At the back of a tractor a splined shaft end turns at 540 rpm, and nobody may touch it from above or from the sides. It stands out 170 mm from a flat steel cover, and its storage cap is 78 mm across and reaches 180 mm. The guard fixes to that cover. It must leave room for a hand to couple a drive shaft, stay open below so that the drive shaft can swing down, and bear a person of 120 kg who steps on it. Hitch plates stand 217 mm to either side of the shaft's axis. A valve block on the same cover starts 103 mm above the axis, and lies 70 to 160 mm to one side of it. Mud and stones hit the guard daily; the yearly need is 200.

A hood with a top and two sides covers what must be covered, and one strip of sheet with two bends makes it. I cut it by laser from 4 mm S235, which bends and welds easily.

It is 200 mm long, so it reaches 30 mm past the shaft's end and 20 past the cap. Inside it is 250 mm wide, which leaves 86 mm for a hand on each side of the cap. The top lies 96 mm above the axis, and the sides reach 60 mm below it. With the sheet's 4 mm the top ends 3 mm under the valve block, so it is welded to the cover from the inside.

The step load decides the thickness. If 1,200 N stands in the middle of the top and the sides only prop it, the moment is 1,200 × 250 / 4 = 75 N m. Over the 200 mm length that gives about 140 MPa, against a yield of 235. In 3 mm sheet it would be 250.

The bends have a 6 mm inside radius. The front edge is straight, so it fits the flat cover all round.

The part in build123d (millimetres):

```python
"""PTO shield. The origin lies on the shaft's axis, at the cover's face; y is up, and the hood reaches back from the cover along -z."""

import math
from functools import cache
from build123d import *

S235 = "mild steel S235"
BLACK = "#1d1f1e paint"
UP = Vector(0, 0, 1)


def path(corners, closed=False):
    """Lines through corners (x, y) or (x, y, r): r rounds the corner, a negative r chamfers it."""
    spots, edges, start = [Vector(c[0], c[1]) for c in corners], [], None
    for k, here in enumerate(spots):
        r, a, b = corners[k][2] if len(corners[k]) > 2 else 0, here, here
        if r:
            u, v = (spots[k - 1] - here).normalized(), (spots[(k + 1) % len(spots)] - here).normalized()
            half = math.radians(u.get_angle(v)) / 2
            a, b = (here + w * (r / math.tan(half) if r > 0 else -r) for w in (u, v))
        if start is None:
            start = a
        elif (a - last).length > 1e-6:
            edges.append(Edge.make_line(last, a))
        if r > 0:
            edges.append(Edge.make_three_point_arc(a, here + (u + v).normalized() * (r / math.sin(half) - r), b))
        elif r:
            edges.append(Edge.make_line(a, b))
        last = b
    if closed and (start - last).length > 1e-6:
        edges.append(Edge.make_line(last, start))
    return Wire(edges)


def outline(*corners):
    face = Face(path(corners, closed=True))
    return face if face.normal_at().Z > 0 else -face


def strip(line, t, r):
    """The section of sheet t thick that lies left of the line, bent to the inside radius r."""
    spots = [Vector(*p) for p in line]
    ways = [(b - a).normalized() for a, b in zip(spots, spots[1:])]
    near, far, tight, wide = [], [], r, r + t
    for p, u, v in zip(spots, [ways[0], *ways], [*ways, ways[-1]]):
        out, turn = UP.cross(u + v) / (1 + u.dot(v)), u.cross(v).Z
        radii = (0, 0) if abs(turn) < 1e-9 else (wide, tight) if turn > 0 else (tight, wide)
        near.append((p.X, p.Y, radii[0]))
        far.append((p.X + out.X * t, p.Y + out.Y * t, radii[1]))
    return outline(*near, *far[::-1])


def pad(face, high, low=0, mode=Mode.ADD, taper=0):
    """Extrudes a face of the XY plane from one height to another."""
    extrude(Pos(0, 0, low) * face, abs(high - low), dir=(0, 0, high - low), taper=taper, mode=mode)


MADE = {}


def made(name, material, finish):
    """Enters the function below as a piece that the shop makes."""
    MADE[name] = material, finish
    return cache


@made("PTO shield", S235, BLACK)
def make_pto_shield():
    with BuildPart() as shield:
        pad(strip([(-125, -60), (-125, 96), (125, 96), (125, -60)], 4, 6), -200)
    return shield.part


result = make_pto_shield()
```
